Design the end fitting that joins a 304 stainless suction tube (34.925 mm outside, 1.5 mm wall, 179 mm long) to a flat aluminium block face at each end, with 185 mm between the two faces and the tube centred on a 32 mm port. Each face is 50 mm wide with four M4 threads, 11 mm deep, on a 50 mm circle at 45° to its sides; a 35.5 × 2 mm O-ring seals the joint, and the whole duct passes 1,000 l/min, then holds 80 kPa of vacuum, losing under 1 kPa a minute. Until the duct's far end is tied down, a hand may push 100 N sideways 286 mm from the block face, which makes 29 N m; the fitting works in a clean room at 15 to 40 °C, is wiped with alcohol, and 80 are needed a year.

The fitting has to seal on a flat face and carry the tube without narrowing the 32 mm port. It is a round flange turned from 304 bar, which welds to the tube and stands alcohol.

A 35.1 mm socket, 5 mm deep, centres the tube and stops it 3 mm behind the seal face. There the torch reaches the seam from inside the bore, so the socket's gap opens to the room and not to the vacuum. Welding distorts the flange, so its seal face, groove and bolt holes are milled afterwards.

The 1.5 mm deep groove squeezes the 2 mm cord by 25% when the faces meet. Its 36 mm inner wall holds the ring, which vacuum draws inward.

Between groove and socket 1.57 mm of metal is left. The hand load's 28,600 / (π × 17²) = 32 N/mm, 1.3 mm inside the groove, bends it to about 32 × 1.3 × 6 / 1.57² = 100 MPa, half its yield.

At 8 mm thick, the flange leaves an M4 × 16 screw with 1.8 mm of washers 6.2 mm in the block.

The part in CadQuery (millimetres):

```python
"""Duct flange."""

import cadquery as cq

CLEAR = {3: 3.4, 4: 4.5, 5: 5.5, 6: 6.6}
PORT_D = 32
FLANGE_D, FLANGE_T, EDGE = 60, 8, 0.5
SOCKET_D, SOCKET_DEPTH = 35.1, 5  # the tube ends 3 inside the mouth, where the torch reaches its seam
GROOVE_W = 2.6
GROOVE_DEPTH = 1.5
PORT_RING = 36
BOLT_CIRCLE = 50


def seal_groove(bore):
    """Vacuum draws the O-ring inward, so it sits on the groove's inner wall."""
    return (
        cq.Workplane("XY")
        .circle(bore / 2 + GROOVE_W)
        .circle(bore / 2)
        .extrude(GROOVE_DEPTH)
    )


groove = seal_groove(PORT_RING)
flange = (
    cq.Workplane("XY")
    .circle(FLANGE_D / 2)
    .extrude(FLANGE_T)
    .edges("%CIRCLE")
    .chamfer(EDGE)
    .faces(">Z")
    .workplane(origin=(0, 0, FLANGE_T))
    .cboreHole(PORT_D, SOCKET_D, SOCKET_DEPTH)  # the tube's socket
    .cut(groove)
    .faces(">Z")
    .workplane(origin=(0, 0, FLANGE_T))
    .polarArray(BOLT_CIRCLE / 2, 45, 360, 4)
    .hole(CLEAR[4])
)

result = flange
```
